- The disc turns with a servo motor's shaft until springs clamp it between two flat steel faces.
- Holding torque wanted: 1.3 N m, from 204 N of spring force.
- Datum: the front steel face; plus is rearward.
- Front plate: 2.5 mm thick, 35 mm bore.
- Behind the disc is an armature 3.5 mm thick. Spacers keep plate and magnet 6.1 mm apart, and 0.1 mm of that must remain as the air gap.
- The spacers are 4 mm across, on a 45.4 mm circle.
- Driving hub: 20 mm square, corners of 4 mm radius, from -5.9 to 1.9 mm, its last 0.5 mm tapered. The disc slides on from the rear, with as little turning play as free sliding allows.
- Dry, about 100 °C, up to 4500 rpm; 20,000 a year.

Thickness follows from the stack: 6.1 - 3.5 - 0.1 = 2.5 mm. Since it sets the brake's gap, the disc is hot-pressed with stock, and its faces and square are then milled.

The material is bakelite in a friction grade of about 0.4. It rubs only on its rim, between 35 and 40.8 mm, where the lever is longest: 2 x 0.4 x 204 N x 19 mm gives 3.1 N m. Friction may fall to 0.17 before 1.3 N m is lost. The rear face is set back 0.3 mm inside the rim. The outside clears the spacers by 0.3 mm.

At 2.5 mm thick, the disc alone would catch only 1.4 mm of the hub's straight flats. A 30 mm boss therefore reaches 3 mm forward through the plate's bore and brings this to 3.6 mm, after its 0.8 mm lead-in. The square hole is 20.05 mm, which allows about half a degree of turning play.

The part in build123d (millimetres):

```python
"""Friction disc."""

import math
from build123d import *

DRAFT = 1
HUB_SQUARE = 20
HUB_R = 4
DISC_D, LINING_ID, DISC_T, DISC_RECESS, DISC_PLAY = 40.8, 35, 2.5, 0.3, 0.05
DISC_BOSS_D, DISC_BOSS_L, DISC_LEAD_IN = 30, 3, 0.8


def level(z):
    return Plane.XY.offset(z)


def half_section(*points):
    """The section of a turned shape from (radius, z) points."""
    with BuildSketch(Plane.XZ) as section:
        Polygon(*points, align=None)
    return section.sketch


def drafted(length):
    return length * math.tan(math.radians(DRAFT))


def disc_blank(stock=0.0):
    """The friction disc without its square: it rubs on its rim only, and its boss reaches forward through the plate."""
    rim, boss, lining = DISC_D / 2, DISC_BOSS_D / 2, LINING_ID / 2
    with BuildPart() as blank:
        revolve(half_section((0, -DISC_BOSS_L), (boss - drafted(DISC_BOSS_L), -DISC_BOSS_L), (boss, -stock), (rim, -stock), (rim, DISC_T + stock),
                             (lining + stock, DISC_T + stock), (lining - DISC_RECESS, DISC_T - DISC_RECESS), (0, DISC_T - DISC_RECESS)), Axis.Z)
    return blank.part


with BuildPart() as disc:
    add(disc_blank())
    with BuildSketch(level(-DISC_BOSS_L)):
        RectangleRounded(HUB_SQUARE + DISC_PLAY, HUB_SQUARE + DISC_PLAY, HUB_R)
    extrude(amount=DISC_BOSS_L + DISC_T, mode=Mode.SUBTRACT)
    chamfer(disc.faces().sort_by(Axis.Z)[0].inner_wires()[0].edges(), DISC_LEAD_IN)

result = disc.part
```
